- What it is: the body-side half of a toy dog's left front leg. It swings 11° each way and carries all the leg's loads.
- Datum: shoulder axis (forward, up) and the torso's running face (outward), in mm.
- Shoulder shaft: 4 across; its clip sits 11.5 out.
- Drive link: pin hole 5.2 at (-7.8, 25.3), strip 2 thick, from 5 to 7 out. It runs rearward and down.
- Torso lug: 8 across at (-2, -32), tip 3.5 out. It limits the swing. A disc 19 across and 2.4 thick is screwed on its tip and must hold the leg in.
- Outer half: meets on the plane through (out 31.9, up -83) and (out 6.9, up 28).
- Foot: enters an oval hole 48 x 36 in the leg's floor, centred 20 forward and 31.9 out, 82.6 down.
- Loads: 50 N on the paw gives 189 N at the link, 239 N at the shoulder, or 120 N at the disc.
- A plush coat covers it.
- 100,000 a year.

Link and disc load this half within 42 mm of the shoulder, so I join all three with one land, 3.1 mm thick, and leave the rest a 1.5 mm shell. ABS is stiff enough and moulds the pivot, pin and window in one shot.

The hub is 11.2 mm long, so 239 N on a 4 mm shaft presses with 239/(4 x 11.2) = 5.3 MPa. Four gussets brace it against the paw's leverage. The link turns on a moulded 5 mm pin with a pilot for a retaining screw. At 189 N the pin's root bends to about 18 MPa.

The lug passes through a straight slot along its path, with about 0.3 mm to spare at the ends of the swing, so lug and slot form the stop. But the path bows by 32.1 x (1 - cos 11°) = 0.59 mm, and the shaft has 0.1 mm of play in its bore. A slot 9.4 mm wide would leave only 0.06 mm below the lug in mid swing, and the lug would rub there under the dog's weight. So the slot is 9.8 mm wide, which leaves 0.26 mm, or 0.16 mm once the play is taken up. The disc runs on the land round that slot, and the shell wall is cut back where its rim sweeps. A fan-shaped opening lets the link out.

Two cored pillars with tapered spigots take the screws and locate the outer half. The rim follows the slanted joint, which is also the mould's parting.

The part in FreeCAD (millimetres):

```python
"""Left fore inner shell. X is forward, Y outward from the dog's middle, Z up from the floor; the brief's datum is at (63, 35.1, 100)."""

import math
import FreeCAD as App
import Part
from FreeCAD import Vector

KNIT = 1.0
THIN = 1.5
DRAFT, DEEP_DRAFT = 0.6, 1
PILOT = 2.1
WELL_D, WELL_BORE = 8.2, 5.6  # cored pillars that reach from a shell's wall to a screw
GRIP = 8.0  # plastic round a screw's thread
SPIGOT_D, SPIGOT_H, SPIGOT_TAPER = 5.2, 2, 5  # the pillars of two shells nest, and so set them in register
CRANK, SHOULDER = (-82, 100), (63, 100)  # (x, z)
THROW, PEG_REACH = 2, 10.5  # the crank's throw, and how far above the crank a peg on the torso guides each hind leg: so all legs swing 11 deg either way
LINK_DROP, LEVER = 16, 26.5  # link pins below the hip and above the shoulder, so diagonal legs go together
LEAN = math.asin((LINK_DROP + LEVER) / (SHOULDER[0] - CRANK[0]))  # peg and link pins stand square to the link
SWING = math.degrees(math.asin(THROW / PEG_REACH))
LINK_PIN_D = 5
SHAFT_D = 4
STOP_D = 8
STOP_Y = 38.6
STOP_GAP = 0.3
KEEPER_D, KEEPER_T = 19, 2.4  # a disc on each lug holds the leg against a sideways pull: 120 N for 50 N on the paw
LAND_Y, PLAY = STOP_Y - 0.2, 0.2  # thickened bearing lands of the legs
LINK_Y = 40.1
LINK_T = 2
LEG_Y = 35.3  # inner face of the hubs
SHOULDER_Y = 46.5


def toward(at, reach, degrees):
    """The point at that reach and angle from another."""
    return at[0] + reach * math.cos(math.radians(degrees)), at[1] + reach * math.sin(math.radians(degrees))


UPRIGHT = 90 + math.degrees(LEAN)
FORE_LINK_PIN = toward(SHOULDER, LEVER, UPRIGHT)
ROLLER_PROUD = 6
FORE_FOOT = (83, 67, ROLLER_PROUD)
SOLE_H = 10.4
FLOOR_H = SOLE_H + KNIT  # from the underside of a sole to that of its leg
ANKLE_HOLE = (48, 36)
FORE_LEG = dict(foot=FORE_FOOT, parting=((67, 17), (42, 128)), screws=[(78, 36), (47, 88)], link=FORE_LINK_PIN, way=180,
                pivot=SHOULDER, stop=(61, 68), rows=[
    (11, 50, 83, 116, 44, 91), (17, 49, 83, 117, 42, 91), (24, 45, 83, 119, 39, 91), (33, 42, 80, 113, 38, 87),
    (44, 38, 74, 103, 37, 81), (54, 34, 68, 93, 36, 76), (66, 32, 63, 88, 35.5, 72), (84, 33, 60, 85, 35.5, 67),
    (100, 38, 61, 84, 35.5, 62), (115, 41, 59, 77, 35.5, 56), (127, 44, 56, 68, 35.5, 50), (133, 48, 55, 62, 36, 46),
    (136, 52, 55, 58, 37, 43)])
TORSO_Y = 34


def faired(rows, count):
    """Rows at even steps, on curves that pass through the given ones."""
    steps = [math.hypot(b[0] - a[0], 0.6 * max(abs(v - u) for u, v in zip(a[1:7], b[1:7]))) for a, b in zip(rows, rows[1:])]
    rates = [[(v - u) / h for u, v in zip(a, b)] for a, b, h in zip(rows, rows[1:], steps)]
    slopes = [rates[0], *([2 * p * q / (p + q) if p * q > 0 else 0 for p, q in zip(a, b)] for a, b in zip(rates, rates[1:])), rates[-1]]
    out = []
    for i in range(count):
        s, k = i * sum(steps) / (count - 1), 0
        while k < len(steps) - 1 and s > steps[k]:
            s, k = s - steps[k], k + 1
        t, h = s / steps[k], steps[k]
        out.append([(1 + 2 * t) * (1 - t) ** 2 * a + t * (1 - t) ** 2 * h * p + t * t * (3 - 2 * t) * b + t * t * (t - 1) * h * q
                    for a, b, p, q in zip(rows[k], rows[k + 1], slopes[k], slopes[k + 1])])
    return out


def section_point(row, angle):
    """The point of a row's outline that lies at that angle from its middle."""
    station, u0, um, u1, v0, vm, v1, low, high = row
    c, s = math.cos(angle), math.sin(angle)
    full = high if c > 0 else low
    reach = (abs(c) ** full + abs(s) ** full) ** (-1 / full)
    return Vector(um + reach * c * (u1 - um if c > 0 else um - u0), vm + reach * s * (v1 - vm if s > 0 else vm - v0), station)


def sections(rows, depth=0.0, count=30, round_count=32):
    """The outlines of a loft as rings of points, taken in by depth along the surface's normal."""
    angles = [2 * math.pi * (k + 0.5) / round_count - math.pi / 2 for k in range(round_count)]
    rings = [[section_point(row, a) for a in angles] for row in faired(rows, count)]
    out = []
    for i, ring in enumerate(rings):
        below, above = rings[max(i - 1, 0)], rings[min(i + 1, count - 1)]
        points = [p - (ring[(k + 1) % round_count] - ring[k - 1]).cross(above[k] - below[k]).normalize() * depth for k, p in enumerate(ring)]
        if i in (0, count - 1):
            level = sum(p.z for p in points) / round_count
            points = [Vector(p.x, p.y, level) for p in points]
        out.append(points)
    return out


def body(rows, depth=0.0, count=30):
    """A smooth solid through rows, less a skin of that depth."""
    wires = []
    for ring in sections(rows, depth, count):
        curve = Part.BSplineCurve()
        curve.interpolate(Points=ring, PeriodicFlag=True, Parameters=[float(k) for k in range(len(ring) + 1)])
        wires.append(Part.Wire([curve.toShape()]))
    return Part.makeLoft(wires, True, False, False, 8)


def post(at, d, root, tip, draft=DRAFT):
    """A round post or core pin along Y from root to tip, d across at the tip."""
    base, way, length = Vector(at[0], root, at[1]), Vector(0, math.copysign(1, tip - root), 0), abs(tip - root)
    if not draft:
        return Part.makeCylinder(d / 2, length, base, way)
    return Part.makeCone(d / 2 + length * math.tan(math.radians(draft)), d / 2, length, base, way)


def drawn(corners, root, tip, draft=DRAFT):
    """A convex outline of (x, z) corners drawn along Y from root to tip, narrowing by the draft."""
    less = abs(tip - root) * math.tan(math.radians(draft))
    start = [Vector(u, root, v) for u, v in corners]
    end = []
    for k, p in enumerate(start):
        a = (p - start[k - 1]).normalize()
        b = (start[(k + 1) % len(start)] - p).normalize()
        end.append(p + (b - a) * (less / a.cross(b).Length) + Vector(0, tip - root, 0))
    return Part.makeLoft([Part.makePolygon(ring + ring[:1]) for ring in (start, end)], True, True)


def rib(u0, u1, v0, v1, root, tip, draft=DRAFT):
    """A rib or pocket with those sides at its root."""
    return drawn([(u0, v0), (u1, v0), (u1, v1), (u0, v1)], root, tip, draft)


def slot_wire(a, b, radius, y):
    a, b = Vector(a[0], y, a[1]), Vector(b[0], y, b[1])
    along = (b - a).normalize() * radius
    across = along.cross(Vector(0, 1, 0))
    return Part.Wire([
        Part.LineSegment(a + across, b + across).toShape(),
        Part.Arc(b + across, b + along, b - across).toShape(),
        Part.LineSegment(b - across, a - across).toShape(),
        Part.Arc(a - across, a - along, a + across).toShape()])


def slot(a, b, width, root, tip, draft=DRAFT):
    """A slot between two centres, drawn along Y from root to tip."""
    start = slot_wire(a, b, width / 2, root)
    if not draft:
        return Part.Face(start).extrude(Vector(0, tip - root, 0))
    less = abs(tip - root) * math.tan(math.radians(draft))
    return Part.makeLoft([start, slot_wire(a, b, width / 2 - less, tip)], True, True)


def well(at, outside, tip):
    """The pillar of a screw well, from beyond a shell's wall to its tip."""
    return post(at, WELL_D, outside, tip, DEEP_DRAFT)


def spigot(at, seam):
    """The tapered end of a tapped pillar, which stands past the seam."""
    return post(at, SPIGOT_D, seam - 1, seam + SPIGOT_H, SPIGOT_TAPER)


def joint_bores(at, outside, seam):
    """What cores a tapped pillar out, and its pilot hole."""
    tip = seam + SPIGOT_H
    floor = tip - GRIP
    return [post(at, WELL_BORE, outside, floor, DEEP_DRAFT), post(at, PILOT - 0.15, floor - 1, tip + 5)]


def parting_y(leg, z):
    (y0, z0), (y1, z1) = leg["parting"]
    return y0 + (y1 - y0) * (z - z0) / (z1 - z0)


def within_parting(leg, shift=0.0):
    """The space on the inner side of the plane between the halves of a left leg."""
    corners = [Vector(0, 0, 0), Vector(0, parting_y(leg, 0) + shift, 0), Vector(0, parting_y(leg, 160) + shift, 160), Vector(0, 0, 160)]
    return Part.Face(Part.makePolygon(corners + corners[:1])).extrude(Vector(160, 0, 0))


def leg_body(leg, depth):
    """The inner half of a left leg, less a skin of that depth; the floor has draft."""
    rows = []
    for z, rear, widest, front, inner, outer in leg["rows"]:
        mid = parting_y(leg, z)
        half = mid - inner
        full = min(2.1 + z / 100, 3)
        rows.append((z, rear, widest, front, mid - half, mid, mid + half, full, full))
    _, y, z = leg["foot"]
    floor = z + FLOOR_H + depth - 0.5
    above = rib(-160, 140, floor, rows[-1][0] + 0.5 - depth if depth else 150, y + 48, y - 50)
    return body(rows, depth, 24).common(above).common(within_parting(leg, 1 if depth else 0))


def stop_path(leg, more, root, tip, draft=DRAFT):
    """The path of the torso's lug as the leg sees it, with that much round it."""
    (x, z), (u, v), wider = leg["pivot"], leg["stop"], 0.9  # the lug's path bows 0.59 off the straight slot
    reach, angle = math.hypot(u - x, v - z), math.degrees(math.atan2(v - z, u - x))
    a, b = (Vector(*toward((x, z), reach, angle + way * SWING), 0) for way in (-1, 1))
    short = (b - a).normalize() * (wider - STOP_GAP - 0.1)
    a, b = a + short, b - short
    return slot((a.x, a.y), (b.x, b.y), STOP_D + 2 * (wider + more), root, tip, draft)


def leg_openings(leg):
    """The ankle's notch in the half's rim, and the way of the side link."""
    x, y, z = leg["foot"]
    ellipse = Part.Ellipse(Vector(x, y, z + FLOOR_H - 1), ANKLE_HOLE[0] / 2, ANKLE_HOLE[1] / 2)
    ankle = Part.Face(Part.Wire([ellipse.toShape()])).extrude(Vector(0, 0, THIN + 1.5))
    way = math.degrees(LEAN) + leg["way"]
    fan = [toward(leg["link"], reach, way + turn) for reach, turn in ((8, -45), (34, -22), (34, 22), (8, 45))]
    return [ankle, drawn(fan, LINK_Y + 8, LINK_Y - 0.4)]


def leg_half(leg, hub, bores):
    """The inner half carries the loads: one land joins its hub, its link pin and the window that the keeper runs on."""
    out = 10
    tips = [(at, parting_y(leg, at[1])) for at in leg["screws"]]
    hollow = leg_body(leg, THIN).cut([well(at, out, y + 3) for at, y in tips])
    half = leg_body(leg, 0).cut(hollow).cut(leg_openings(leg))
    land = stop_path(leg, 4, LEG_Y, LAND_Y, 0).fuse([
        slot(leg["pivot"], leg["link"], 12, LEG_Y, LAND_Y, 0),
        slot(leg["pivot"], leg["stop"], 10, LEG_Y, LAND_Y, 0)]).removeSplitter()
    land = land.fuse([*hub, post(leg["link"], 8, LEG_Y + 1, LINK_Y - 0.1),
                      post(leg["link"], LINK_PIN_D, LEG_Y + 2, LINK_Y + LINK_T + PLAY)]).removeSplitter()
    half = half.fuse([land, *(spigot(at, y) for at, y in tips)])
    half = half.cut([*bores, stop_path(leg, 0, TORSO_Y, STOP_Y), post(leg["link"], PILOT, LINK_Y + 3, LEG_Y - 1)])
    return half.cut([bore for at, y in tips for bore in joint_bores(at, out, y)])


def make_left_fore_inner_shell():
    """Four gussets brace its hub, and its wall is cut back to the land where the keeper's rim passes."""
    x, z = SHOULDER
    corners = [(-11, LEG_Y + 1), (11, LEG_Y + 1), (11, LAND_Y), (4, SHOULDER_Y - 1), (-4, SHOULDER_Y - 1), (-11, LAND_Y)]
    profile = Part.makePolygon([Vector(u, v, -1) for u, v in corners + corners[:1]])
    gusset = Part.Face(profile).extrude(Vector(0, 0, 2))
    gusset = gusset.common(rib(-12, 12, -0.7, 0.7, LEG_Y, SHOULDER_Y))
    hub = [post(SHOULDER, 8.5, LEG_Y, SHOULDER_Y)]
    for turn in (0, 90):
        place = App.Placement(Vector(x, 0, z), App.Rotation(Vector(0, 1, 0), turn))
        hub.append(gusset.transformed(place.toMatrix()))
    relief = stop_path(FORE_LEG, (KEEPER_D - STOP_D) / 2 + PLAY, STOP_Y + KEEPER_T, LAND_Y)
    return leg_half(FORE_LEG, hub, [post(SHOULDER, SHAFT_D + 0.2, LEG_Y - 1, SHOULDER_Y + 1, 0), relief])


result = make_left_fore_inner_shell()
Part.show(result)
```
